This ring joins a 0.6 kg robot hand to its arm, indoors, under 200 N of axial pull; 300 are needed a year. From the centre of the arm-side face, z into the hand, the arm brings a 58 mm outside, a spigot for a 51 mm bore, and eight radial M2.5 screws at z 5.5, 45° apart, the first 22.5° from -y; the hand's frame lands at z 14 with M3 threads at (-19.5, -3), (-15.5, -13.2), (20.5, -6), (14, 7.5) and 2 mm dowel holes at (-13.5, -6.5), (12, -2), beside cover feet for 2.2 mm screws at (-11.5, -20), (3, 23). A 40 mm circuit board has its inner face at z 10.6 and M2 screws at (±10, -13), (±7, 15.5); its 13.6 mm tongue reaches y -26.4, its 12.6 mm wide socket fills z 4.2 to 9.4 at -y, with solder tails up to z 11.4 as far in as y -14.3, its ribbon cable rises into the hand at y -11.2, and a motor needs a 29 × 10 mm opening round (-8.7, 3.8), turned 130°.

Spigot bore and outside must be concentric, so the ring is turned from a 7075 slug; bosses, notch and openings are then milled. The given diameters leave a 3.5 mm wall, which gives each radial M2.5 screw nearly eight turns of thread.

A web from z 11.3 to 14 carries the frame. Its four M3 screws share the pull unevenly, because their pattern lies off the ring's axis: with web and frame taken as stiff, a central 200 N puts about 86 N on the screw at (14, 7.5) and 22 to 69 N on the others, which is little for an M3. Their heads are countersunk, because the board lies only 0.7 mm below the web. Four small bosses bridge that gap and lengthen the board's M2 threads to 3.4 mm.

The socket's notch is 13 mm wide, 0.2 mm clear on each side. Behind it a 14 mm wide opening in wall and web clears the board's tongue, the socket's tails and the ribbon cable. The dowels are pressed into 1.98 mm holes, so they stay with the ring when the frame comes off. Eight shallow slits mark the outside above the radial holes.

CAD program (CadQuery, mm):

```python
"""Wrist ring."""

import cadquery as cq

RING_D, RING_H, RING_BORE, RING_WEB_Z = 58, 14, 51, 11.3  # the bore takes the arm adapter's spigot
MOUNT_HOLES, MOUNT_D, MOUNT_Z = 8, 2.5, 5.5  # radial threads
SLIT_Z, SLIT_H, SLIT_DEPTH = 11.2, 0.6, 0.35
SOCKET_H = 5.2
SOCKET_Z = 4.2
NOTCH_W, NOTCH_END = 13, -9.6
TONGUE_HALF, TONGUE_END = 6.8, -26.4  # the board's tongue reaches over the socket, behind the notch's lips
FRAME_FEET, FRAME_DOWELS = [(-19.5, -3), (-15.5, -13.2), (20.5, -6), (14, 7.5)], [(-13.5, -6.5), (12, -2)]
SHELL_FEET, FOOT_SINK = [(-11.5, -20), (3, 23)], 1
POWER_T = 1.2
POWER_Z = SOCKET_Z + SOCKET_H
POWER_HOLES = [(side * x, y) for side in (-1, 1) for x, y in ((10, -13), (7, 15.5))]
PIN_D = 2
HEADING = 40
LEAD_IN = 0.3
DOWEL_PRESS = PIN_D - 0.02
SINK_D = {2: 4.4, 3: 6.3}

MOUNT_ANGLES = [(k + 0.5) * 360 / MOUNT_HOLES for k in range(MOUNT_HOLES)]
RING_BOSS_Z = POWER_Z + POWER_T
RING_PROFILE = [(0, RING_WEB_Z), (RING_BORE / 2, RING_WEB_Z), (RING_BORE / 2, 0.5), (RING_BORE / 2 + 0.5, 0), (RING_D / 2 - 0.4, 0),
                (RING_D / 2, 0.4), (RING_D / 2, RING_H), (0, RING_H)]

ring = cq.Workplane("XZ").polyline(RING_PROFILE).close().revolve(360, (0, 0, 0), (0, 1, 0))
bosses = (
    cq.Workplane("XY", origin=(0, 0, RING_BOSS_Z))
    .pushPoints(POWER_HOLES)
    .circle(2.2)
    .extrude(RING_WEB_Z - RING_BOSS_Z)
)
ring = ring.union(bosses)

notch = cq.Workplane("XY", origin=(0, -32, SOCKET_Z - 0.1)).box(
    NOTCH_W, 12, RING_H - SOCKET_Z + 0.1, centered=(True, False, False)
)
ring = ring.cut(notch)

wide, lip = TONGUE_HALF + 0.2, TONGUE_END - 0.2  # for the power board's tongue, the socket's tails and the ribbon
tongue = (
    cq.Workplane("XY", origin=(0, lip, POWER_Z - 0.1))
    .box(2 * wide, NOTCH_END - lip, RING_H - POWER_Z + 0.1, centered=(True, False, False))
    .edges("|Z and <Y").fillet(1.25)
    .edges("|Z and >Y").fillet(2.1)
)
ring = ring.cut(tongue)

# room for the swivel motor
motor = cq.Workplane("XY", origin=(-8.7, 3.8, RING_WEB_Z)).slot2D(29, 10, 90 + HEADING).extrude(RING_H)
ring = ring.cut(motor)

slits = (
    cq.Workplane("XY", origin=(0, 0, SLIT_Z))
    .polarArray(RING_D / 2 + 1 - SLIT_DEPTH, MOUNT_ANGLES[0], 360, MOUNT_HOLES)
    .rect(2, 12)
    .extrude(SLIT_H)
)
ring = ring.cut(slits)

# the feet's screws, sunk from below the web; y is reversed on this downward plane
below = cq.Workplane(cq.Plane(origin=(0, 0, RING_WEB_Z), xDir=(1, 0, 0), normal=(0, 0, -1)))
ring = (
    ring.copyWorkplane(below)
    .pushPoints([(x, -y) for x, y in FRAME_FEET])
    .cskHole(3.2, SINK_D[3], 90)
    .pushPoints([(x, -y) for x, y in SHELL_FEET])
    .cboreHole(2.4, 4.4, FOOT_SINK)
)

# the power board's threads and the frame's dowels, from the top
ring = (
    ring.copyWorkplane(cq.Workplane("XY", origin=(0, 0, RING_H)))
    .pushPoints(POWER_HOLES)
    .hole(2)
    .pushPoints(FRAME_DOWELS)
    .cskHole(DOWEL_PRESS, DOWEL_PRESS + 2 * LEAD_IN, 90)
)

mount = cq.Workplane("YZ", origin=(RING_BORE / 2 - 1, 0, MOUNT_Z)).circle(MOUNT_D / 2).extrude(RING_D - RING_BORE)
for a in MOUNT_ANGLES:
    ring = ring.cut(mount.rotate((0, 0, 0), (0, 0, 1), a))

result = ring
```
